A robot's harness leaves a channel in the turret and must enter the lower arm through its hub, which turns. This piece covers the way between them.

- Datum: the centre of the channel's mouth, in the turret's flat upright end face. The mouth is 96 wide and 48 mm high.
- Four M8 threads round it at ±59 and ±22 mm.
- The hub's axis is 191 mm to the left, seen from in front of that face, and 209 mm up, square to the face. Its bore is 82 mm.
- The hub ends 3 mm short of the face's plane. A rubber V-ring on it, 102 mm across, needs a smooth flat face in that plane to run on.
- The arm sweeps everything behind the plane.
- The bundle is 24 mm thick and must be laid in by hand after the duct is fitted.
- Knocks and wiping; flour dust; IP54.
- 300 a year.

The duct joins two openings in one plane, so I make it a hollow box that stands 70 mm proud of that plane and rises at an angle between them. A sand casting in A356 gives the closed, rounded shape without welds that would trap flour. At 300 a year, a pattern and one core box are affordable.

The whole back is milled in one setting. With flange sealant it seals against the turret, and it gives the V-ring its running face round the 82 mm opening.

Walls are 6 mm, but 8 mm in the long upper slope. The sides have 1.5° of draft, and the front edge a 4 mm radius. Four bosses take M8 screws in deep counterbores, with 20 mm of metal under the heads.

The long upper slope has two windows, 24 × 94 mm, under a lid. Fingers reach in there and guide the harness from the channel into the hub. With the two end openings, the windows also support and clear the core. The front is one flat face, so that its radius runs all the way round. A step or a bevel would cut the radius away round the channel's end and leave sharp edges where hands wipe. Two counterbores come within 4.6 mm of the side: a 4 mm radius stays clear of them, where 12 mm would run into their mouths and make those sharp.

The part in CadQuery (millimetres):

```python
"""Cable duct. Z points up, and Y out of the turret's end face. The centre of the channel's mouth lies at (-41, 258, 356), and the hub's axis at x = 150, z = 565."""

import math
import cadquery as cq

PITCH = {6: 1}
CLEAR = {8: 9}  # ISO 273
SPOT = {8: 15}
STOCK = 3  # machining stock on castings
DRAFT = 1.5
DRILL_POINT = 140
J2_AHEAD = 150
J2_HIGH = 565
CHANNEL_AHEAD, CHANNEL_HIGH = -41, 356
CHANNEL_END = 258
DUCT_PLAN, DUCT_OUT, DUCT_WALL = [(-114, 318, 16), (32, 316, 30), (185, 445, 60), (241, 730, 58), (-114, 399, 24)], 328, 6
DUCT_EDGE = 4  # runs whole round the front, and clear of the counterbores, which come within 4.6 of the side
DUCT_TOP = cq.Plane(origin=(-114, 286, 396), xDir=(0, 1, 0), normal=(math.cos(math.radians(133)), 0, math.sin(math.radians(133))))
DUCT_WINDOWS = [(-1, -101), (-1, -219)]
DUCT_LID_SCREWS = [(-2, -42), (-2, -160), (-2, -278)]
DUCT_SEAT, HUB_BORE = 278, 82


def inset(corners, by):
    """Moves the sides of a convex outline inward; a third number in a corner is its radius."""
    points = [cq.Vector(u, v, 0) for u, v, _ in corners]
    moved = []
    for k, here in enumerate(points):
        into = (here - points[k - 1]).normalized()
        out = (points[(k + 1) % len(points)] - here).normalized()
        at = here + cq.Vector(0, 0, 1).cross(into + out) * (by / (1 + into.dot(out)))
        moved.append((at.x, at.y, corners[k][2] - by))
    return moved


def outline(corners):
    """The face through corners, each rounded with its own radius."""
    points = [(u, v) for u, v, _ in corners]
    face = cq.Sketch().polygon(points + points[:1])
    for u, v, radius in corners:
        face = face.vertices(cq.selectors.NearestToPointSelector((u, v, 0))).fillet(radius).reset()
    return face


def duct_body(wall):
    start, end = CHANNEL_END + (wall or -STOCK), DUCT_OUT - wall
    root = outline(inset(DUCT_PLAN, wall))
    front = outline(inset(DUCT_PLAN, wall + (end - start) * math.tan(math.radians(DRAFT))))
    return (
        cq.Workplane("XZ", origin=(0, start, 0))
        .placeSketch(root, front.moved(cq.Location((0, 0, start - end))))
        .loft(ruled=True)
        .faces(">Y").edges().fillet(DUCT_EDGE)
    )


def duct_room():
    above = cq.Workplane(DUCT_TOP).workplane(offset=-8).rect(1200, 1200).extrude(50)
    channel = (
        cq.Workplane("XZ", origin=(CHANNEL_AHEAD, CHANNEL_END + 12, CHANNEL_HIGH))
        .rect(96, 48).extrude(24)
        .edges("|Y").fillet(8)
    )
    hub = cq.Workplane("XZ", origin=(J2_AHEAD, CHANNEL_END + 12, J2_HIGH)).circle(HUB_BORE / 2).extrude(24)
    screw_bosses = (
        cq.Workplane("XZ", origin=(CHANNEL_AHEAD, DUCT_OUT, CHANNEL_HIGH))
        .rarray(118, 44, 2, 2).circle(23 / 2).extrude(DUCT_OUT - CHANNEL_END - 2)
    )
    lid_bosses = (
        cq.Workplane(DUCT_TOP)
        .pushPoints([(-9, v) for _, v in DUCT_LID_SCREWS])
        .placeSketch(cq.Sketch().rect(34, 16).vertices().fillet(5))
        .extrude(-17)
    )
    windows = (
        cq.Workplane(DUCT_TOP).workplane(offset=-12)
        .pushPoints(DUCT_WINDOWS)
        .placeSketch(cq.Sketch().rect(24, 94).vertices().fillet(10))
        .extrude(22)
    )
    return (
        duct_body(DUCT_WALL)
        .cut(above)
        .union(channel)
        .union(hub)
        .cut(screw_bosses)
        .cut(lid_bosses)
        .union(windows)
    )


def tapped(d, depth):
    """The room of a tapped hole that goes down from the origin."""
    r, drill, bottom = d / 2, (d - PITCH[d]) / 2, depth + 2 * PITCH[d]
    tip = drill / math.tan(math.radians(DRILL_POINT / 2))
    return (
        cq.Workplane("XZ")
        .polyline([(0, 0), (r, 0), (r, -depth), (drill, -depth), (drill, -bottom), (0, -bottom - tip)])
        .close()
        .revolve(360, (0, 0, 0), (0, 1, 0))
        .val()
    )


back_face = cq.Workplane("XZ", origin=(50, CHANNEL_END, 470)).rect(400, 380).extrude(5)
lid_face = cq.Workplane(DUCT_TOP).center(0, -160).rect(100, 460).extrude(5)
lid_tap = tapped(6, 11)
lid_holes = cq.Workplane(DUCT_TOP).pushPoints(DUCT_LID_SCREWS).eachpoint(lambda at: lid_tap.moved(at), True)

result = (
    duct_body(0)
    .cut(duct_room())
    .cut(back_face)
    .copyWorkplane(cq.Workplane("ZX", origin=(CHANNEL_AHEAD, DUCT_OUT, CHANNEL_HIGH)))
    .rarray(44, 118, 2, 2)
    .cboreHole(CLEAR[8], SPOT[8], DUCT_OUT - DUCT_SEAT)
    .cut(lid_face)
    .cut(lid_holes)
)
```
